An air cylinder's rear rod carries an adjustable stop. Measure from the piston's rear face, outwards.

At the piston, the front rod enters this one: a pilot 10.97 mm across reaches 9 mm deep, then an M10x1.25 stud reaches 24 mm. Joining them clamps the piston with 10 kN.

A 16 mm bush and a lip seal guide the rod. The cylinder ends at 49.5 mm, and the rod moves 50 mm into it.

A stop nut with 12 mm of M12x1.25 thread must be adjustable over 30 mm, with a 7 mm lock nut behind it. At its innermost setting its thread begins at 108.5 mm, and there it should meet a firm stop. Ahead of its thread the nut is hollow, 20 mm wide. The stop takes 1,056 N. 20,000 a year, in dusty air.

The M12 thread has to hold 12 mm of stop nut, 7 mm of lock nut and 30 mm of adjustment. That makes 49 mm, from 108.5 to the tip at 157.5. The shoulder where it ends is the firm stop.

Polished diameter is needed up to 99.5 mm, where the cylinder's end arrives at full stroke. Mine runs to 100. The space up to the thread takes two flats 13 mm apart, for a spanner when the rods are joined; the hollow nut passes over them.

The piston end has an 11 mm socket, 10 deep, then M10 thread to 28 mm, past the stud's end. It leaves a 2.5 mm wall round the pilot. The rod is turned from chromed C45 bar, 15.97 mm across.

The part in FreeCAD (millimetres):

```python
"""Rear rod."""

import math
import FreeCAD as App
import Part
from FreeCAD import Vector

STROKE = 50
ADJUST = 30
OVERRUN = 0.5  # extra room for the piston, so that the stroke is never short of its rating
BODY_L = 93 + STROKE
BREAK, SMALL_BREAK = 0.5, 0.2  # edge chamfers
COVER_L = 27.5
BOSS_L = 15
SPIGOT_L = 7
POINT = math.tan(math.radians(31))  # height of a 118 degree drill point over its radius
BARREL_L = BODY_L - 2 * COVER_L
PISTON_L = BARREL_L - 2 * SPIGOT_L - STROKE - OVERRUN
PISTON_BORE = 11
ROD = 16
ROD_D = ROD - 0.03  # piston-rod bar 16 f7, sold ground, hard-chromed 20 um and polished to Ra 0.2
ROD_THREAD = 12
ROD_RELIEF_D = 10.2
RELIEF_L = 2.5
ROD_KEY, ROD_KEY_L, ROD_NECK_D, ROD_LEAD_L, THREAD_LEAD = 13, 7, 15, 1.5, 1
REAR_OUT = BOSS_L + 28 + STROKE + ADJUST
REAR_THREAD_L = 49
STUD = 10
SOCKET_L, SOCKET_THREAD_L, SOCKET_DRILL_D, SOCKET_DRILL_L = 10, 28, 8.8, 31
FACE_X = BODY_L / 2
PISTON_X = (STROKE + OVERRUN) / 2
REAR_TIP_X = FACE_X + REAR_OUT
REAR_L = REAR_TIP_X - PISTON_X - PISTON_L / 2


def section(*points):
    """Half section through the z axis, from (diameter, z) points."""
    corners = [Vector(0, d / 2, z) for d, z in points]
    return Part.Face(Part.makePolygon(corners + corners[:1]))


def drilled(d, depth):
    """A hole from z = 0 downward that ends in the drill's point."""
    half = section((0, 0), (d, 0), (d, -depth), (0, -depth - d / 2 * POINT))
    return half.revolve(Vector(0, 0, 0), Vector(0, 0, 1), 360)


def rod_end(length):
    """Outline of a threaded rod end: tip at z = 0, thread, neck for the spanner, each step with a lead-in for the seal."""
    return [(ROD_THREAD - 2 * THREAD_LEAD, 0), (ROD_THREAD, THREAD_LEAD), (ROD_THREAD, length - RELIEF_L),
            (ROD_RELIEF_D, length - RELIEF_L), (ROD_RELIEF_D, length), (ROD_NECK_D - 2 * BREAK, length),
            (ROD_NECK_D, length + ROD_LEAD_L), (ROD_NECK_D, length + ROD_KEY_L), (ROD_D, length + ROD_KEY_L + ROD_LEAD_L)]


def make_rod(length, thread_length):
    """What both rods share, from the tip to the shoulder that bears on the piston."""
    half = section((0, 0), *rod_end(thread_length), (ROD_D, length - SMALL_BREAK), (ROD_D - 2 * SMALL_BREAK, length), (0, length))
    rod = half.revolve(Vector(0, 0, 0), Vector(0, 0, 1), 360)
    for y in (ROD_KEY / 2, -ROD_KEY / 2 - ROD):
        rod = rod.cut(Part.makeBox(ROD, ROD, ROD_KEY_L, Vector(-ROD / 2, y, thread_length)))
    return rod


rod = make_rod(REAR_L, REAR_THREAD_L)  # its flats lie inside the stop nut
rod = rod.cut(Part.makeCylinder(PISTON_BORE / 2, SOCKET_L, Vector(0, 0, REAR_L - SOCKET_L)))
rod = rod.cut(Part.makeCylinder(STUD / 2, SOCKET_THREAD_L, Vector(0, 0, REAR_L - SOCKET_THREAD_L)))
rod = rod.cut(drilled(SOCKET_DRILL_D, SOCKET_DRILL_L).translated(Vector(0, 0, REAR_L)))

result = rod
Part.show(result)
```
